- Closes the wiring space under a robot's foot. The foot stands on it, and it stands on a flat steel table.
- Datum: the robot's vertical axis; rear towards +y.
- Foot above: a circle of 154, with a box behind it, 64 wide, reaching y = 98.
- Four M8 bolts pass through on a 140 circle at 45° and clamp foot, plate and table together.
- Two 6 mm dowels pass through at x = ±68. They locate the foot, not this plate.
- Three M3 threads in the foot, 6.5 deep, at radius 68 and 18°, 162° and 270°.
- Nothing may stand out below.
- Liquid sealant goes between plate and foot. Coolant may run over the table.
- One per robot, 1,500 a year.

This plate is squeezed between two stiff pieces, so it needs flatness more than strength. I take 3 mm 5052 sheet, laser cut to the foot's outline: a 154 circle joined to a 64 wide tab. The tab runs to y = 108, 10 past the box.

Three millimetres is enough to sink the M3 heads. A 90° countersink of 6.72 diameter is 1.7 deep, so the heads lie flush and the foot sits flat on the table.

The plate must not fight the dowels for position. Their holes are 6.6, and the M8 holes are 9, so the three M3 screws alone place it. They hold it while the robot is carried; once mounted, the M8 bolts do the clamping.

After cutting, the countersinks are made in a jig, and tumbling takes off the burrs that would tilt the foot. Anodising keeps coolant from marking it.

The model, in build123d:

```python
"""Base plate."""

import math
from build123d import *

CLEAR = {2.5: 2.9, 3: 3.4, 4: 4.5, 5: 5.5, 6: 6.6, 8: 9}


def polar(radius, angle):
    return radius * math.cos(math.radians(angle)), radius * math.sin(math.radians(angle))


def circle(diameter, count, first=None):
    """Places on a bolt circle; they straddle the x axis unless the first angle is given."""
    return [polar(diameter / 2, (180 / count if first is None else first) + 360 * k / count) for k in range(count)]


BASE_FOOT = 154
BASE_PLATE = 3
BASE_BOLTS = circle(140, 4)
BASE_LEDGE = 10
BASE_PIN = 6
BASE_PINS = circle(136, 2, 0)
PLATE_SCREWS = [polar(68, a) for a in (18, 162, 270)]
BOX_WIDTH = 64
BOX_REACH = 98
SUNK_HEAD = {3: 6.72, 8: 17.92}  # ISO 10642
OVER = Rot(180, 0, 0)


def pins(places, diameter, z0, z1, place=Location()):
    return [place * Solid.make_cylinder(diameter / 2, abs(z1 - z0), Plane((x, y, min(z0, z1)))) for x, y in places]


def cut(*tools):
    add(list(tools), mode=Mode.SUBTRACT)


with BuildPart() as plate:
    with BuildSketch():
        Circle(BASE_FOOT / 2)
        with Locations((0, BOX_REACH + BASE_LEDGE - 25)):
            RectangleRounded(BOX_WIDTH, 50, 6)
    extrude(amount=BASE_PLATE)
    cut(*pins(BASE_BOLTS, CLEAR[8], 0, BASE_PLATE), *pins(BASE_PINS, CLEAR[BASE_PIN], 0, BASE_PLATE))
    with Locations([Pos(x, y) * OVER for x, y in PLATE_SCREWS]):
        CounterSinkHole(CLEAR[3] / 2, SUNK_HEAD[3] / 2, counter_sink_angle=90)

result = plate.part
```
